All supply cables of a floor-standing robot plug in at a box behind its base. Please design the lid that closes the box and carries the connectors.

- The box is 215 mm high. Its two side flanges are 436 mm apart over their outsides. Each has M4 threads 30 and 185 mm below the top end, 17 mm out from the mounting wall's outside.
- Rubber seals on the top and bottom end walls stand 98.6 mm out from that wall and 218.6 mm each side of the middle. Squeeze them by about 0.6 mm.
- Two heavy connectors, each with a 35 x 108 mm cut-out and four M4 screws on 32 x 130 mm. Each is 51 mm wide over its levers.
- Two round M25 connectors with 34 mm heads.
- One pressed M6 earth stud.

Indoors, with plugs pulled by hand. Five a year.

The seals and flanges ask for a channel that is 436 mm wide and 98 mm deep inside. I bend it from 2 mm DC01: two bends, open at both ends, where the box's own end walls and their seals close it. The outside is 440 x 100 x 215 mm. Laser cutting makes all the openings in the flat, so five a year need no tool.

The heavy connectors sit one above the other, 58 mm apart, which leaves 7 mm between their levers. Their cut-outs are 35 x 108 mm, with eight 5.4 mm holes for clinch nuts, since 2 mm of sheet is too thin for an M4 thread. The round connectors go to one side in 25.4 mm holes, 60 mm apart, so fingers get round each head. The earth stud has a 6 mm hole on the other side. Four 4.5 mm holes in the legs take the lid's screws.

The part in build123d (millimetres):

```python
"""Junction box lid, drawn lying down: x points up the box, with its top end at 0, y runs across from the middle, and z points out from the mounting wall's outside."""

import math
from build123d import *

CLEAR = {2.5: 2.9, 3: 3.4, 4: 4.5, 5: 5.5, 6: 6.6, 8: 9, 10: 11, 12: 13.5, 16: 17.5, 20: 22, 24: 26}
X, Y, Z = Vector(1, 0, 0), Vector(0, 1, 0), Vector(0, 0, 1)
ABOVE = (Align.CENTER, Align.CENTER, Align.MIN)
BELOW = (Align.CENTER, Align.CENTER, Align.MAX)
FLIP = Rot(180, 0, 0)


def at(x, y, z, way=Z):
    """A place whose z axis points along way."""
    return Plane((x, y, z), x_dir=Y if abs(way.X) > 0.9 else X - way * way.X, z_dir=way).location


def outline(points, plane=Plane.XY):
    """A face from its corners; a third number is the radius of the arc that leads to that corner, plus for clockwise."""
    edges = []
    for a, b in zip(points, [*points[1:], points[0]]):
        p, q = Vector(*a[:2]), Vector(*b[:2])
        if len(b) == 2:
            edges.append(Edge.make_line(p, q))
        else:
            rise = abs(b[2]) - math.sqrt(max(b[2] ** 2 - (q - p).length ** 2 / 4, 0))
            edges.append(Edge.make_three_point_arc(p, (p + q) / 2 + Z.cross(q - p).normalized() * math.copysign(rise, b[2]), q))
    face = Face(Wire(edges))
    return plane * (face if face.normal_at().Z > 0 else -face)


def boss(places, d, height, mode=Mode.ADD):
    with Locations(*places):
        Cylinder(d / 2, height, align=ABOVE, mode=mode)


def drill(places, d, depth):
    with Locations(*places):
        Cylinder(d / 2, depth, align=BELOW, mode=Mode.SUBTRACT)


def slab(points, plane, a, b, corner=0, mode=Mode.ADD, taper=0):
    """An outline on a plane, extruded from a to b along the plane's normal."""
    face = outline(points)
    face = face.fillet_2d(corner, face.vertices()) if corner else face
    extrude(plane.offset(a) * face, b - a, dir=plane.z_dir, mode=mode, taper=taper)


def strip(points, t, r):
    """The section of a bent sheet: points are the corners of its outside, which turns to the left."""
    pts = [Vector(*p) for p in points]
    ways = [(b - a).normalized() for a, b in zip(pts, pts[1:])]
    outer, inner = [tuple(pts[0])[:2]], [tuple(pts[0] + Z.cross(ways[0]) * t)[:2]]
    for p, u, v in zip(pts[1:], ways, ways[1:]):
        back = (r + t) * math.tan(math.radians(u.get_angle(v) / 2))
        a, b = p - u * back, p + v * back
        outer += [(a.X, a.Y), (b.X, b.Y, -r - t)]
        inner += [(*tuple(a + Z.cross(u) * t)[:2], r), tuple(b + Z.cross(v) * t)[:2]]
    return [*outer, tuple(pts[-1])[:2], tuple(pts[-1] + Z.cross(ways[-1]) * t)[:2], *inner[::-1]]


BOX_W = 440
BOX_D = 100
BOX_Z = (15, 230)
BOX_T = 2
JUNCTION_L, JUNCTION = BOX_Z[1] - BOX_Z[0], [(BOX_W / 2, 0), (BOX_W / 2, BOX_D), (-BOX_W / 2, BOX_D), (-BOX_W / 2, 0)]
BOX_BEND = 2
BOX_SCREW_Z = 17
CLINCH_HOLE = 5.4
PLUG_D = 25
JUNCTION_PLUGS = [at(-150, y, BOX_D, Z) for y in (110, 170)]
HEAVY_PLUGS = [Pos(x, 0, BOX_D) for x in (-178, -120)]  # for the motors' power, and for their brakes and resolvers
HEAVY_CUT = (35, 108)
HEAVY_SCREWS = [Pos(x * 16, y * 65) for x in (-1, 1) for y in (-1, 1)]
EARTH_STUDS = [Pos(-60, -150, 0), Pos(-60, -150, BOX_D) * FLIP]  # in the junction box and in its lid, on bare metal


def lid_screws(shape, length):
    xs = (-30, -length / 2, 30 - length) if length > 400 else (-30, 30 - length)
    return [at(x, y, BOX_SCREW_Z, Y * math.copysign(1, y)) for y in (shape[0][0], shape[-1][0]) for x in xs]


def lid(shape, length):
    slab(strip(shape, BOX_T, BOX_BEND), Plane.YZ, -length, 0)
    drill(lid_screws(shape, length), CLEAR[4], BOX_T)


with BuildPart() as cover:
    lid(JUNCTION, JUNCTION_L)
    drill(JUNCTION_PLUGS, PLUG_D + 0.4, BOX_T)
    with Locations(*HEAVY_PLUGS):
        Box(*HEAVY_CUT, BOX_T, align=BELOW, mode=Mode.SUBTRACT)
    drill([p * q for p in HEAVY_PLUGS for q in HEAVY_SCREWS], CLINCH_HOLE, BOX_T)
    boss(EARTH_STUDS[1:], 6, BOX_T, Mode.SUBTRACT)

result = cover.part
```
